In a 15 kV submersible fuse canister, 1,500 a year, this piece keeps everything round the live tap contact at one potential, so that no trapped air is stressed. Measured from the crossing of the canister's axis and an upright post's axis, it surrounds a contact ring 76 mm across from −22 to +16 mm, a 66 mm tube behind the ring, the 25 mm post, the end of an insulating plug at +18 mm in a seat of 64.6 mm bore that widens forward by 1 in 8 on the radius, and the floor of a bushing well, 38 mm across at 61 mm height. Solid insulation will fill the room out to an earthed shell, of 96 mm bore round the canister's axis and 59 mm round the post's, and must hold a 95 kV impulse at −30 to +65 °C.

The piece must conduct, bond to the insulation and leave no gap on the metal, so it is carbon-loaded EPDM moulded straight over ring and post. Every millimetre of its wall is taken from the insulation. I put 2 mm over the ring, which makes it 80 mm across and leaves 8 mm to the shell: 95 / (40 × ln(48/40)) = 13 kV/mm at its surface.

The sleeve runs 4 mm past the ring at the back and 8 mm at the front. That carries it to +24 mm, 6 mm beyond the plug's end, so the air at the plug's corner lies inside it. Its outer ends are rounded to 4 mm, because a sharp conductive edge would concentrate the field.

Round the post it becomes a cup 43 mm across, again 8 mm from the shell. The rim stands 7 mm above the well's floor and encloses the corner where a bushing bottoms. The rim's outer edge is rounded to 2 mm.

CAD program (OpenSCAD, mm):

```openscad
// Body insert.
// x runs forward along the canister's axis and z up the post's axis, which stands at x = well_x = 444.
// The brief counts its lengths from there: its -22 mm is x = 422 here.

$fn = 180;

mouth_x = 526;
plug_stretch = 0.7;
well_x = 444;
well_top = 134;
well_mouth_r = 22;
well_floor_r = 19;
well_depth = 73;
liner_r = 33;
cap_x = 68;
ring_r = 38;
ring_back = 22;
ring_front = 16;
post_r = 12.5;
plug_x = 462;
plug_small_r = 33;
plug_large_r = 41;

eps = 0.01;

// A round body along z, from r1 at the bottom to r2 at the top, with round rims.
module turned(r1, r2, h, radius) {
    rotate_extrude()
        intersection() {
            offset(r = radius, $fn = 48)
                offset(delta = -radius)
                    polygon([[-r1, 0], [r1, 0], [r2, h], [-r2, h]]);
            translate([0, -1])
                square([max(r1, r2) + 1, h + 2]);
        }
}

// Lays a body along the x axis, starting at x.
module along_x(x) {
    translate([x, 0, 0])
        rotate([0, 90, 0])
            children();
}

function plug_seat_r(x) =
    plug_small_r - plug_stretch
    + (plug_large_r - plug_small_r) * (x - plug_x) / (mouth_x - plug_x);

// The plug's seat and the bushing well.
module body_cavities() {
    seat_x = well_x + ring_front - eps;
    floor_z = well_top - well_depth;

    along_x(seat_x)
        cylinder(h = mouth_x - seat_x, r1 = plug_seat_r(seat_x), r2 = plug_seat_r(mouth_x));
    translate([well_x, 0, floor_z])
        turned(well_floor_r, well_mouth_r, well_depth, 3);
}

module insert_outside() {
    // a sleeve over the contact ring and a cup round the well's floor
    back = well_x - ring_back - 4;
    front = well_x + ring_front + 8;
    cup_z = well_top - well_depth + 7;
    cup_r = 21.5;

    along_x(back)
        turned(ring_r + 2, ring_r + 2, front - back, 4);
    translate([well_x, 0, 0])
        turned(cup_r, cup_r, cup_z, 2);
}

module chamber() {
    // the room of the 66 mm tube behind the ring
    along_x(cap_x)
        cylinder(h = well_x - ring_back - cap_x + eps, r = liner_r);
}

module body_insert() {
    difference() {
        insert_outside();
        chamber();
        body_cavities();
        along_x(well_x - ring_back)
            turned(ring_r, ring_r, ring_back + ring_front, 2);
        translate([well_x, 0, 0])
            cylinder(h = well_top, r = post_r);
    }
}

body_insert();
```
